Close the open side of a toy gearmotor's tub. Datum: the wheel axle's centre; depths count from the case's middle plane toward the lid.

- Tub rim: depth 5.5 mm, reaching 55.3 mm forward, 23 mm wide, widening between 16 and 12.5 mm forward to a rear end of R12.7. Inside: R11.4 at the rear, and a motor bay 20.4 mm wide from 24.4 to 49.9 mm forward.
- A flat bracket leg at depth 10.1 mm, from 14.3 to 26.3 mm forward.
- The 3.8 mm axle turns in the lid. A 2 by 20 mm pin, ±0.5 mm long, stands 11.25 mm forward; its other end seats at depth -9.1 mm.
- Inner parts end at depth 8.1 mm (gear on the pin), 8.6 mm (gear on the axle) and 6.4 mm (motor).
- M3.5 screws pass at 20.3 forward, ±8 mm. Tapping screws 2 by 8, heads flush, sit at 52.2, ±8.2 and 7, ±9.8 mm.
- Two 1.2 mm motor leads are knotted in a room 12.4 mm wide, from 50.9 to 54 mm forward. They leave through a notch 1 mm deep in the middle of the tub's front rim, where the lid pinches them.

Stalled, the gear pushes the axle with 11.4 N. 30,000 a year.

The bracket leg limits the lid to a depth of 10 mm, which is too thin to guide the axle well. Behind the leg there is room, so two bosses stand out 2.4 mm further. One gives the axle a 2.9 mm long bearing: 11.4 N / (3.8 × 2.9 mm²) is about 1 MPa, easy for greased ABS. The other lets the pin's pocket run to a depth of 11.5 mm, 20.6 mm in all, so the longest pin still fits.

Inside, a boss stops the pin's gear with 0.1 mm of play, and two ribs end 0.05 mm above the motor to hold it down. Lips 1.2 mm deep fit the tub's round end and motor bay with 0.05 mm of gap, so they bring the bearings into line before the screws are driven. The screw heads sink 1.7 mm and keep a 2.8 mm floor under them. Behind the axle's centre, the lid's room is cut to R10.2, just inside the lip. A whole circle of that size would cut 0.16 mm into the sinks of the two rear screws and leave a slit into the gears, so only its rear half is cut; the R3 bosses keep 0.95 mm of wall between the sinks and the gears.

Moulded ABS gives all of this in one piece. The roof is 1.3 mm thick, and most faces along the draw have 1 degree of draft.

The model, in CadQuery:

```python
"""Gear case lid. The origin is the axle's centre in the case's middle plane; forward is -x, and depth is +z."""

import cadquery as cq

HOLE = 4.2
CLEAR_D = 2.3
SINK_D = 4.1
ROD_D = 3.8
DRAFT = 1
RIB_DRAFT = 0.6
CASE_WALL = 1.3
CASE_FRONT, CASE_HALF, CASE_END_R = -55.3, 11.5, 12.7
CASE_STEP = (-16, -12.5)
CASE_SIDE, CASE_SEAM = 10, 5.5
CASE_INNER = CASE_SIDE - CASE_WALL
FRONT_CASE_SCREWS = [(-52.2, y) for y in (-8.2, 8.2)]
REAR_CASE_SCREWS = [(-7, y) for y in (-9.8, 9.8)]  # between the gear pin and the axle
CASE_SCREWS = FRONT_CASE_SCREWS + REAR_CASE_SCREWS
LID_FLOOR = 2.8  # under the screws' heads, which lie flush
MOUNT_X, MOUNT_Y = -20.3, 8
MOTOR_FRONT, MOTOR_Z = -24.6, -1.1
CAN_FLATS = 15
CAN_L = 25
BEARING_L, LID_BOSS_L = 2.9, 2.4
LID_SCREW_BOSS_R = 3
MODULE = 0.5
SLOW_PAIR = (15, 30)
PIN_X = -MODULE * sum(SLOW_PAIR) / 2
PIN_D, PIN_L = 2, 20
PIN_FLOOR, PIN_ROOM, PIN_PLAY = -9.1, PIN_L + 0.6, 0.05  # ISO 2338 allows 0.5 either way on the length
PLAY = 0.15
THIRD_Z = (2.2, 4.5, 8.1)
SIDES = (-1, 1)


def round_ended(half):
    """A closed wire from its -y half, with an arc about the axle at the rear."""
    end_r = -half[-1][1]
    points = [(x, -y) for x, y in half[::-1]] + half
    return cq.Workplane().polyline(points).threePointArc((end_r, 0), (0, end_r)).close().val()


def case_outline():
    """The case's outline at its seam."""
    half = [(CASE_FRONT, -CASE_HALF), (CASE_STEP[0], -CASE_HALF), (CASE_STEP[1], -CASE_END_R), (0, -CASE_END_R)]
    corners = cq.selectors.BoxSelector((CASE_FRONT - 1, -2 * CASE_HALF, -1), (-1, 2 * CASE_HALF, 1))
    return cq.Sketch().face(round_ended(half)).vertices(corners).fillet(3.4).reset()


def gear_room(screw_boss, rear_r):
    """Round the gears, clear of the bosses of the two fixing screws and of the two rear case screws."""
    wall, boss = CASE_END_R - CASE_WALL, 3.2
    front, neck, back = MOTOR_FRONT + CASE_WALL, MOUNT_Y - boss, MOUNT_X + boss
    half = [
        (front, -neck),
        (back, -neck),
        (back, CASE_WALL - CASE_HALF),
        (CASE_STEP[1] + 0.3, -wall),
        (0, -wall),
        (0, -rear_r),
    ]
    corners = cq.selectors.BoxSelector((back - 0.1, -neck - 0.1, -1), (back + 0.1, neck + 0.1, 1))
    room = cq.Sketch().face(round_ended(half)).vertices(corners).fillet(2.8).reset()
    for x, y in REAR_CASE_SCREWS:
        room = room.push([(x, 2 * y)]).slot(2 * abs(y), 2 * screw_boss, 90, mode="s").reset()
    return room


MOTOR_ROOM = (MOTOR_FRONT - CAN_L - 0.25, MOTOR_FRONT + 0.25)
MOTOR_MID = MOTOR_FRONT - CAN_L / 2
LEAD_ROOM_HALF = 6.2

room_half, lip, lip_l = CASE_HALF - CASE_WALL, 1.2, 1.2
part = (
    cq.Workplane(origin=(0, 0, CASE_SEAM))
    .placeSketch(case_outline())
    .extrude(CASE_SIDE - CASE_SEAM, taper=DRAFT)
    .faces(">Z")
    .edges()
    .fillet(1)
)

# lips that set the lid in the case
lip_outer, lip_inner = CASE_END_R - CASE_WALL - 0.05, CASE_END_R - CASE_WALL - lip
rear_lip = (
    cq.Workplane(origin=(0, 0, CASE_SEAM))
    .moveTo(0, -lip_outer)
    .threePointArc((lip_outer, 0), (0, lip_outer))
    .lineTo(0, lip_inner)
    .threePointArc((lip_inner, 0), (0, -lip_inner))
    .close()
    .extrude(-lip_l, taper=DRAFT)
)
side_lips = (
    cq.Workplane(origin=(0, 0, CASE_SEAM))
    .pushPoints([(MOTOR_MID, side * (room_half - (lip + 0.05) / 2)) for side in SIDES])
    .rect(MOTOR_ROOM[1] - MOTOR_ROOM[0] - 0.1, lip - 0.05)
    .extrude(-lip_l, taper=DRAFT)
)
part = part.union(rear_lip).union(side_lips)

# rooms
gears = (
    cq.Workplane(origin=(0, 0, CASE_SEAM))
    .placeSketch(gear_room(LID_SCREW_BOSS_R, lip_inner))
    .extrude(CASE_INNER - CASE_SEAM, taper=DRAFT)
)
lead_front, lead_half, motor_half = CASE_FRONT + CASE_WALL, LEAD_ROOM_HALF - 0.6, room_half - lip
motor = (
    cq.Workplane(origin=(0, 0, CASE_SEAM))
    .polyline(
        [
            (lead_front, -lead_half),
            (MOTOR_ROOM[0], -lead_half),
            (MOTOR_ROOM[0], -motor_half),
            (MOTOR_ROOM[1], -motor_half),
            (MOTOR_ROOM[1], motor_half),
            (MOTOR_ROOM[0], motor_half),
            (MOTOR_ROOM[0], lead_half),
            (lead_front, lead_half),
        ]
    )
    .close()
    .extrude(CASE_INNER - CASE_SEAM, taper=DRAFT)
)
part = part.cut(gears).cut(motor)

# ribs that hold the motor down
ribs = (
    cq.Workplane(origin=(MOTOR_MID, 0, CASE_INNER))
    .rarray(CAN_L - 8, 1, 2, 1)
    .rect(1.2, 2 * room_half)
    .extrude(MOTOR_Z + CAN_FLATS / 2 + 0.05 - CASE_INNER, taper=DRAFT)
)
# thrust boss of the third gear
thrust_boss = cq.Workplane(origin=(PIN_X, 0, CASE_INNER)).circle(2.4).extrude(THIRD_Z[2] + 0.1 - CASE_INNER)
part = part.union(ribs).union(thrust_boss)

for x, r in ((0, 3.4), (PIN_X, 2.3)):  # bosses that lengthen the axle's bearing and the pin's seat
    part = part.union(cq.Workplane(obj=cq.Solid.makeCone(r, r - 0.2, LID_BOSS_L, cq.Vector(x, 0, CASE_SIDE))))

axle_r = (ROD_D + PLAY) / 2
part = part.cut(cq.Workplane().circle(axle_r).extrude(1.5 * CASE_SIDE, both=True))
# lead-in for the axle
axle_lead = cq.Solid.makeCone(
    axle_r + 0.3, axle_r, LID_BOSS_L + CASE_WALL - BEARING_L, cq.Vector(0, 0, CASE_INNER)
)
part = part.cut(cq.Workplane(obj=axle_lead))

part = part.cut(cq.Workplane(origin=(PIN_X, 0, PIN_FLOOR)).circle((PIN_D + PIN_PLAY) / 2).extrude(PIN_ROOM))
# lead-in for the pin
pin_lead = cq.Solid.makeCone(PIN_D / 2 + 0.35, PIN_D / 2, 0.35, cq.Vector(PIN_X, 0, THIRD_Z[2] + 0.1))
part = part.cut(cq.Workplane(obj=pin_lead))

mount_holes = (
    cq.Workplane(origin=(0, 0, CASE_SIDE))
    .pushPoints([(MOUNT_X, side * MOUNT_Y) for side in SIDES])
    .circle(HOLE / 2)
    .extrude(CASE_SEAM - CASE_SIDE, taper=-RIB_DRAFT)
)
part = part.cut(mount_holes)

part = (
    part.copyWorkplane(cq.Workplane(origin=(0, 0, CASE_SIDE)))
    .pushPoints(CASE_SCREWS)
    .cboreHole(CLEAR_D, SINK_D, CASE_SIDE - CASE_SEAM - LID_FLOOR)
)

result = part
```
